- Top cover of an indoor robot, 150 a year. Its flat rear part carries 147 N.
- Datum: x forward from the wheel axle, y from the middle, s down the slope from its start at x -45; mm.
- Flat top at z 241 from x -190; the slope falls 16.6 degrees to x 150. The front skirt's face stands at x 153 out to y ±105, then runs back straight to x 130 at y ±158.5; the lid ends 3 inside it. Side panels lean in at 45 degrees and meet the flat at y ±106.
- Rails bear under the flat from y ±92 outward.
- M3 screws: x -168 and -57, y ±100.5; x -182.5, y ±49; s 102.5, y ±128; s 168.5, y ±147.5; s 197.5, y ±58.
- Camera, separately supported: D-shaped, radius 41.5, back 38.5 behind its centre at s 53.
- Screen 53 x 70.5 at s 141.5; key pad 21 at y 52, button 3.4 at y -49; its cradle's M3 at y -65.75, 74.75.
- Aerials at x -74, y ±36, swinging sideways.
- Lamps, 17, at s 40, y ±80, M2 screws 23 apart across; microphone, 8, at s 185, y -59.

The payload sets the thickness. With 147 N along the middle of the 185 mm between the rails, 145 mm of 2 mm sheet sees 70 MPa and sags under 3 mm. At 1.5 mm that would be 125 MPa and almost 7 mm.

Flat and slope are one laser-cut 5052 sheet with a single fold, which also stiffens the flat's front edge. It is powder coated.

The camera's opening is 2.5 mm larger all round than its base, so a loaded lid doesn't lean on it. The aerials pass through 28 x 18 mm slots, long sideways, the way they swing. The shell's screws also get slots, 5.4 x 3.8 mm: those along the sides run across the robot, those at front and rear run along it. Each lets the lid settle towards the panel that it meets there. Lamps, screen and microphone have plain cut openings, and a few 2 mm holes are left for users' own fittings.

The model, in FreeCAD:

```python
"""Lid."""

import math
import FreeCAD as App
import Part
from FreeCAD import Vector

PLATE = 2  # tray, battery covers, castor bracket, struts and handles
LID = PLATE  # the lid carries the payload
CLEAR = {2: 2.4, 3: 3.4, 4: 4.5, 5: 5.5}  # clearance hole for each screw size
SCREW_SLOT = (5.4, 3.8)
PANEL_PLAY = 0.25  # round a fitting in a coated panel
HALF_WIDTH = 190
SIDE_TOP = 157
LID_Z = 241
SHOULDER_LEAN = 45
LID_REAR_X, LID_BEND_X = -190, -45
FRONT_X, FRONT_HALF, FRONT_TOP = 153, 105, 182
CHEEK_X, CHEEK_HALF = 130, 158.5  # between the two corner facets of the front skirt
LID_NOSE, LID_CORNER, NOSE_CORNER = 3, 2, 4  # the lid ends this far inside the front skirt; its rear and outer front corners
SPARE_D = 2  # spare holes for accessories
SPARE_LID = [(-144, 80), (-127, 60), (-104, 80), (-87, 60)]
LID_TOP_SCREWS, LID_REAR_SCREW = [(-168, -100.5), (-57, -100.5)], (-182.5, -49)
LID_SLOPE_SCREWS, LID_FRONT_SCREW = [(102.5, -128), (168.5, -147.5)], (197.5, -58)  # on the slope: distance down from its fold, y
LAMP_AT, LAMP_DOME, LAMP_PITCH = (40, -80), 17, 23
SCREEN_S, SCREEN_WINDOW = 141.5, (56, 72)
PAD_Y, PAD_D, BUTTON_Y, BUTTON_D = 52, 23, -49, 5  # the pocket computer's key pad and power button
COMPUTER_Y = 4.5
CRADLE_PITCH = 140.5
MIC_AT, MIC_D = (185, -59), 8
GREY_AERIAL = (-74, 36)
AERIAL_SLOT, AERIAL_SLOT_X = (28, 18), -77.5
CAMERA_S = 53
CAMERA_R = 41.5
CAMERA_BACK = 38.5
CAMERA_CORNER = 14
CAMERA_GAP = 2.5  # round the base in the lid's opening


def meet(a, b, c, d):
    """The point where the lines a-b and c-d cross, seen from above."""
    v, w = b - a, d - c
    return a + v * ((c - a).cross(w).z / v.cross(w).z)


def pair(*points):
    """Points of one side, and the same mirrored."""
    return [*points, *((x, -y) for x, y in points)]


def shoulder_half(z):
    """Half the width between the shoulders at a height."""
    return HALF_WIDTH - (z - SIDE_TOP) * math.tan(math.radians(SHOULDER_LEAN))


def cutter(wire):
    """A cutter through a sheet whose face is at z = 0."""
    face = Part.Face(wire)
    face.translate(Vector(0, 0, -PLATE - 0.1))
    return face.extrude(Vector(0, 0, 2 * (PLATE + 0.1)))


def hole(x, y, d):
    return Part.makeCylinder(d / 2, 2 * (PLATE + 0.1), Vector(x, y, -PLATE - 0.1))


def slot(x, y, length, width, turn=0):
    r = width / 2
    s = length / 2 - r
    wire = Part.Wire([
        Part.LineSegment(Vector(-s, -r, 0), Vector(s, -r, 0)).toShape(),
        Part.Arc(Vector(s, -r, 0), Vector(s + r, 0, 0), Vector(s, r, 0)).toShape(),
        Part.LineSegment(Vector(s, r, 0), Vector(-s, r, 0)).toShape(),
        Part.Arc(Vector(-s, r, 0), Vector(-s - r, 0, 0), Vector(-s, -r, 0)).toShape(),
    ])
    seat = App.Placement(Vector(x, y, 0), App.Rotation(Vector(0, 0, 1), turn))
    return cutter(wire).transformed(seat.toMatrix())


def camera_outline(gap):
    """The camera base's D, grown by a gap."""
    r, back, c = CAMERA_R + gap, -CAMERA_BACK - gap, CAMERA_CORNER + gap
    k = c * (1 - math.sqrt(0.5))
    return Part.Wire([
        Part.LineSegment(Vector(0, r, 0), Vector(back + c, r, 0)).toShape(),
        Part.Arc(Vector(back + c, r, 0), Vector(back + k, r - k, 0), Vector(back, r - c, 0)).toShape(),
        Part.LineSegment(Vector(back, r - c, 0), Vector(back, c - r, 0)).toShape(),
        Part.Arc(Vector(back, c - r, 0), Vector(back + k, k - r, 0), Vector(back + c, -r, 0)).toShape(),
        Part.LineSegment(Vector(back + c, -r, 0), Vector(0, -r, 0)).toShape(),
        Part.Arc(Vector(0, -r, 0), Vector(r, 0, 0), Vector(0, r, 0)).toShape(),
    ])


angle = math.atan2(LID_Z - FRONT_TOP, FRONT_X - LID_BEND_X)
TOP = App.Placement(Vector(0, 0, LID_Z), App.Rotation())
SLOPE = App.Placement(Vector(LID_BEND_X, 0, LID_Z), App.Rotation(Vector(0, 1, 0), math.degrees(angle)))

# the flat top with its fold; the fold's inside radius is one thickness
radius = 2 * LID
setback = radius * math.tan(angle / 2)
half = shoulder_half(LID_Z)
fold_x = LID_BEND_X - setback


def fold_point(r, a):
    return Vector(fold_x + r * math.sin(a), -half, LID_Z - radius + r * math.cos(a))


inner = radius - LID
rear_top, rear_bottom = Vector(LID_REAR_X, -half, LID_Z), Vector(LID_REAR_X, -half, LID_Z - LID)
profile = Part.Wire([
    Part.LineSegment(rear_top, fold_point(radius, 0)).toShape(),
    Part.Arc(fold_point(radius, 0), fold_point(radius, angle / 2), fold_point(radius, angle)).toShape(),
    Part.LineSegment(fold_point(radius, angle), fold_point(inner, angle)).toShape(),
    Part.Arc(fold_point(inner, angle), fold_point(inner, angle / 2), fold_point(inner, 0)).toShape(),
    Part.LineSegment(fold_point(inner, 0), rear_bottom).toShape(),
    Part.LineSegment(rear_bottom, rear_top).toShape(),
])
flat = Part.Face(profile).extrude(Vector(0, 2 * half, 0))
flat = flat.makeFillet(LID_CORNER, [
    e for e in flat.Edges
    if e.BoundBox.ZLength > LID / 2 and abs(e.CenterOfMass.x - LID_REAR_X) < 0.01
])

# the slope, drawn level: x is the distance down from the fold
cheek_a, cheek_b = Vector(CHEEK_X, -CHEEK_HALF, 0), Vector(FRONT_X, -FRONT_HALF, 0)
inset = (cheek_b - cheek_a).cross(Vector(0, 0, 1)).normalize() * -LID_NOSE
cheek_a, cheek_b = cheek_a + inset, cheek_b + inset
front_x = FRONT_X - LID_NOSE
outer_corner = meet(
    Vector(LID_BEND_X, -half, 0), Vector(FRONT_X, -shoulder_half(FRONT_TOP), 0),
    cheek_a, cheek_b)
front_corner = meet(cheek_a, cheek_b, Vector(front_x, 0, 0), Vector(front_x, 1, 0))
nose = [((p.x - LID_BEND_X) / math.cos(angle), p.y) for p in (outer_corner, front_corner)]
edge = [(setback, -shoulder_half(LID_Z - setback * math.sin(angle))), *nose]
corners = [Vector(x, y, 0) for x, y in edge] + [Vector(x, -y, 0) for x, y in reversed(edge)]
slope = Part.Face(Part.makePolygon(corners + corners[:1])).extrude(Vector(0, 0, -LID))
slope = slope.makeFillet(NOSE_CORNER, [
    e for e in slope.Edges
    if e.BoundBox.ZLength > LID / 2 and abs(abs(e.CenterOfMass.y) - abs(outer_corner.y)) < 0.01
])

lid = flat.fuse(slope.transformed(SLOPE.toMatrix())).removeSplitter()

top_cuts = [slot(x, y, *AERIAL_SLOT, 90) for x, y in pair((AERIAL_SLOT_X, GREY_AERIAL[1]))]
top_cuts += [slot(x, y, *SCREW_SLOT, 90) for x, y in pair(*LID_TOP_SCREWS)]
top_cuts += [slot(x, y, *SCREW_SLOT) for x, y in pair(LID_REAR_SCREW)]
top_cuts += [hole(x, y, SPARE_D) for x, y in pair(*SPARE_LID)]

window_x, window_y = SCREEN_WINDOW
slope_cuts = [
    cutter(camera_outline(CAMERA_GAP)).translated(Vector(CAMERA_S, 0, 0)),
    Part.makeBox(window_x, window_y, 2 * (PLATE + 0.1),
                 Vector(SCREEN_S - window_x / 2, -window_y / 2, -PLATE - 0.1)),
    hole(SCREEN_S, PAD_Y, PAD_D),
    hole(SCREEN_S, BUTTON_Y, BUTTON_D),
    hole(*MIC_AT, MIC_D + 0.3),
]
for x, y in pair(LAMP_AT):
    slope_cuts.append(hole(x, y, LAMP_DOME + 2 * PANEL_PLAY))
    slope_cuts += [hole(x, y + way * LAMP_PITCH / 2, CLEAR[2]) for way in (-1, 1)]
slope_cuts += [slot(x, y, *SCREW_SLOT, 90) for x, y in pair(*LID_SLOPE_SCREWS)]
slope_cuts += [slot(x, y, *SCREW_SLOT) for x, y in pair(LID_FRONT_SCREW)]
slope_cuts += [hole(SCREEN_S, COMPUTER_Y + way * CRADLE_PITCH / 2, CLEAR[3]) for way in (-1, 1)]

lid = lid.cut([c.transformed(TOP.toMatrix()) for c in top_cuts]
              + [c.transformed(SLOPE.toMatrix()) for c in slope_cuts])

result = lid
Part.show(result)
```
